Brackets on both uprights of a serving robot carry its trays, and technicians move them between heights. Take the upright's inner face as zero. Behind it come 2.5 mm of lining with steel sleeves, then at least 5 mm of metal. At each height there is a level slot of 25 × 5 mm, with three M4 threads: one 8.5 mm above its middle, two 8 mm below and 16 mm to each side. The tray's underside lies 17 mm above the slot's middle, and its two M4 screws are 32 mm out from the face, 42.8 mm apart. At worst the bracket holds 49 N at the tray's front edge, 343 mm ahead of its own middle. At least 180 mm must stay free above the tray below, from a tray pitch of about 249 mm. Food and cleaning water reach it. The yearly need is 18,000.

The load pitches the bracket forward by 49 × 0.343 = 17 N m. Three M4 screws, spread over 32 mm, hold that with about 410 N on the most loaded one. At 18,000 a year a die pays, and A380 lets plate, shelf and gussets be one piece.

The wall plate is 3 mm thick, 64 mm wide and 34 mm high. A tongue of 24 × 4 mm goes 6 mm deep into the slot. It carries the bracket while the screws are started, and catches it if they work loose.

The shelf reaches out 52 mm and thins from 4.5 to 3.3 mm, with a gusset down each side that runs out toward the tip. The open underside draws from the die. A die casting can't have a sharp corner between shelf and wall plate, so the corners round the plate's inner side have a radius of 1 mm. Under a plain shelf the top screw's button head, 7.6 mm wide, would have only 8.5 − 3.8 − 4.5 = 0.2 mm above it, so it would ride on that radius and not seat flat. The shelf's underside therefore has a recess over that head, 10 mm wide at its mouth and 1 mm deep, which leaves the head 0.2 mm clear of the radius. The recess has slanting sides and goes on to the tip at the shelf's own slope, so that it draws too. Over it the shelf is 3.5 mm thick at the plate and 2.3 mm at the tip.

The rear tray screw pulls with about 275 N. The shelf is too thin for that thread, so ribs under it give about 5.4 mm. They run on to the tip, so that they end in no step with a sharp corner. The top is milled level after casting, since both brackets must carry a flat tray, and the part is powder coated.

CAD program (build123d, mm):

```python
"""Tray support."""

import math
from build123d import *

SIDES = (1, -1)
UP = (0, 0, 1)
AFT = (0, 1, 0)
RIGHT = (1, 0, 0)
TAPPED = 4
LEAN = 7.5
FRAME = Pos(0, -44, 267) * Rot(-LEAN, 0, 0)
DEPTH = 102
MID = DEPTH / 2
TRAYS = [(299, 4, 480, 397), (551, -8, 500, 428), (800, -18, 500, 428)]
PAN_T = 2.5
SUPPORT_W, SUPPORT_REACH, SUPPORT_H, SUPPORT_T = 64, 52, 34, 3
TONGUE, TONGUE_DROP = (24, 4), 17  # goes into a slot of the upright
SUPPORT_SCREWS = [(0, 8.5), (-16, -8), (16, -8)]  # about the slot
SHELF_REACH, SHELF_RIB, SUPPORT_HOLE = 32, 6.1, 4.3  # the ribs' depth is at the plate
PLATE_R, LONG_R, HEAD_ROOM = 1, 2, (10, 1)  # inner radii round the plate and along the shelf, and the recess over the top screw's head


def outline(points, plane=Plane.XY):
    """A face through points (u, v) or (u, v, corner radius)."""
    corners = []
    for k, p in enumerate(points):
        a, b, c = (Vector(q[0], q[1]) for q in (points[k - 1], p, points[(k + 1) % len(points)]))
        back, on = (a - b).normalized(), (c - b).normalized()
        half = math.acos(max(-1, min(1, back.dot(on)))) / 2
        if len(p) > 2 and p[2] > 0:
            reach = p[2] / math.tan(half)
            corners.append((b + back * reach, b + (back + on).normalized() * (p[2] / math.sin(half) - p[2]), b + on * reach))
        else:
            corners.append((b,))
    edges = []
    for here, ahead in zip(corners, corners[1:] + corners[:1]):
        if len(here) == 3:
            edges.append(Edge.make_three_point_arc(*(plane.from_local_coords(p) for p in here)))
        if (ahead[0] - here[-1]).length > 1e-6:
            edges.append(Edge.make_line(plane.from_local_coords(here[-1]), plane.from_local_coords(ahead[0])))
    return Face(Wire(edges))


def both_sides(points):
    """A right half, followed by its mirror image."""
    return [*points, *((-p[0], *p[1:]) for p in reversed(points))]


def profile_on(axis, at, points):
    """A sketch square to x (points are y, z), y (x, z) or z (x, y)."""
    return outline(points, {"x": Plane.YZ.offset(at), "y": Plane.XZ.offset(-at), "z": Plane.XY.offset(at)}[axis])


def pad(w, h, r=0, u=0, v=0):
    """The corners of a rounded rectangle."""
    return [(u + a * w / 2, v + b * h / 2, r) for a, b in ((1, -1), (1, 1), (-1, 1), (-1, -1))]


def facing(at, way):
    """The place of a screw or nut whose top points that way."""
    return Plane(at, z_dir=way).location


def upright(spots, z, way=UP):
    return [facing((x, y, z), way) for x, y in spots]


def point(place, *at):
    return tuple((place * Pos(*at)).position)


def on_upright(z):
    """The point of the uprights' middle line at a height above the floor."""
    rise = (z - point(FRAME, 0, MID, 0)[2]) / math.cos(math.radians(LEAN))
    return point(FRAME, 0, MID, rise)[1], rise


SUPPORT_Y = [on_upright(z - PAN_T - TONGUE_DROP)[0] for z, *_ in TRAYS]
SHELF_PITCH = (SUPPORT_Y[2] - TRAYS[2][1]) - (SUPPORT_Y[1] - TRAYS[1][1])


def support_casting(stock=(0, 0)):
    """A wall plate, a ribbed shelf and two gussets; x counts from the upright's face, z from the pan's underside. Stock lies on the shelf's root and tip."""
    half, tip = SUPPORT_W / 2, -SUPPORT_REACH
    outside = [profile_on("x", x, both_sides([(wide, low, 1), (wide, high)])) for x, wide, low, high in ((0, half, -SUPPORT_H, stock[0]), (tip, half - 0.8, 1 - SUPPORT_H, stock[1]))]
    under = [(SHELF_PITCH / 2 - 5, -SHELF_RIB), (SHELF_PITCH / 2 - 7, -4.5), (HEAD_ROOM[0] / 2, -4.5), (HEAD_ROOM[0] / 2 - 1.5, HEAD_ROOM[1] - 4.5)]  # from rib to shelf, and into the recess
    pocket = [profile_on("x", x, both_sides([(y, z + rise, LONG_R) for y, z in [(wide, -60), (wide, -SHELF_RIB), *under]])) for x, wide, rise in ((-SUPPORT_T, half - 4, 0), (tip - 1, half - 2.8, 1.2))]
    tongue = [profile_on("x", x, pad(TONGUE[0] - d, TONGUE[1] - d, (TONGUE[1] - d) / 2 - 0.1, 0, -TONGUE_DROP)) for x, d in ((0, -0.3), (6, 0.4))]
    with BuildPart() as room:
        loft(pocket, ruled=True)
        fillet(room.faces().sort_by(Axis.X)[-1].edges(), PLATE_R)  # the end at the plate
    with BuildPart() as support:
        loft(outside, ruled=True)
        add(room.part, mode=Mode.SUBTRACT)
        extrude(profile_on("y", 0, [(-SUPPORT_T - 1, -SUPPORT_H - 1), (tip - 1, -4.5), (tip - 1, -SUPPORT_H - 1)]), half, AFT, both=True, mode=Mode.SUBTRACT)
        loft(tongue, ruled=True)
    return support.part


SHELF_HOLES = [(-SHELF_REACH, s * SHELF_PITCH / 2) for s in SIDES]

with BuildPart() as support:
    add(support_casting())
    with Locations(*(facing((0, y, z - TONGUE_DROP), RIGHT) for y, z in SUPPORT_SCREWS)):
        Hole(SUPPORT_HOLE / 2, SUPPORT_T)
    with Locations(*upright(SHELF_HOLES, 0)):
        Hole(TAPPED / 2, SHELF_RIB)

result = support.part
```
